- Stops spray from entering a drone's body where a landing-leg socket passes through the floor.
- Datum: the leg's axis where it meets the underside of the frame plate; x points outboard.
- The socket is a 36 mm cylinder that leans 23 degrees, outboard as it goes down.
- The shell's floor lies 4.8 mm under the plate. Its opening is a slot 42 mm long in x and 38 mm wide, centred at x = 2.5.
- A 9.4 mm post stands at x = 31.7, 21 mm to one side.
- On the other side is the shell's flat wall, 28.3 mm from the datum, measured square to the wall at 30 degrees from x. The plate's edge runs parallel to it, 22.1 mm from the datum.
- The plate is screwed down over the seal once; nothing moves afterwards.
- Water, pesticide and fertiliser mist.
- 1,000 a year.

The gap is flat and 4.8 mm high, so a flat ring of closed-cell foam will fill it. Die cutting from 6 mm sheet makes it in one stroke. Closing the plate squeezes it by 1.2 mm, a fifth of its thickness.

Toward the shell's wall, though, the plate ends 0.8 mm short of the slot's rim, so along about 11 mm of the rim nothing presses the ring onto the floor. The sheet therefore has a waterproof adhesive back, which sticks the ring to the floor all round before the plate closes. The floor is first wiped clean of grease and mould release, which would weaken the bond.

The outline follows the floor's slot with 4.5 mm of land all round: 51 x 47 mm. That leaves about 6 mm to the post and 0.9 mm to the shell's wall, which the soft foam may touch without harm.

A leaning cylinder cuts a flat sheet in an ellipse, so the hole is one too, 38.2 x 35.2 mm. It is drawn for a 35.2 mm cylinder, 0.8 mm under the socket's size, so the foam grips it. At mid-gap the socket's axis has moved 1 mm outboard, and the hole's centre moves with it. The thinnest part of the ring is 4.9 mm wide, on the inboard side.

The model, in CadQuery:

```python
"""Leg seal. Closed-cell foam round a leg socket, squeezed between the shell's floor and the bottom plate. z = 0 on the floor, 4.8 mm under the datum."""

import math
import cadquery as cq

STRETCH = 0.8
FLOOR_Z = -33
SHELL_WALL = 2.2
LEG_SLOT, LEG_SEAL_LAND, LEG_SEAL_T = (42, 38), 4.5, 6
FRAME_T = 3
CLAMP_H = 23
PLATE_UNDER = -CLAMP_H - FRAME_T
SPLAY = 23
LEG_SOCKET = (36, 26, 50)  # head, sleeve, length
LEG_SLOT_X = (PLATE_UNDER - FLOOR_Z - SHELL_WALL / 2) * math.tan(math.radians(SPLAY))

r, lean = (LEG_SOCKET[0] - STRETCH) / 2, math.radians(SPLAY)
seal = (
    cq.Workplane("XY")
    .moveTo(LEG_SLOT_X, 0)
    .slot2D(*[size + 2 * LEG_SEAL_LAND for size in LEG_SLOT])
    .moveTo((PLATE_UNDER - FLOOR_Z - SHELL_WALL) / 2 * math.tan(lean), 0)
    .ellipse(r / math.cos(lean), r)
    .extrude(LEG_SEAL_T)  # the face at z = 0 has the adhesive, which isn't drawn
)

result = seal
```
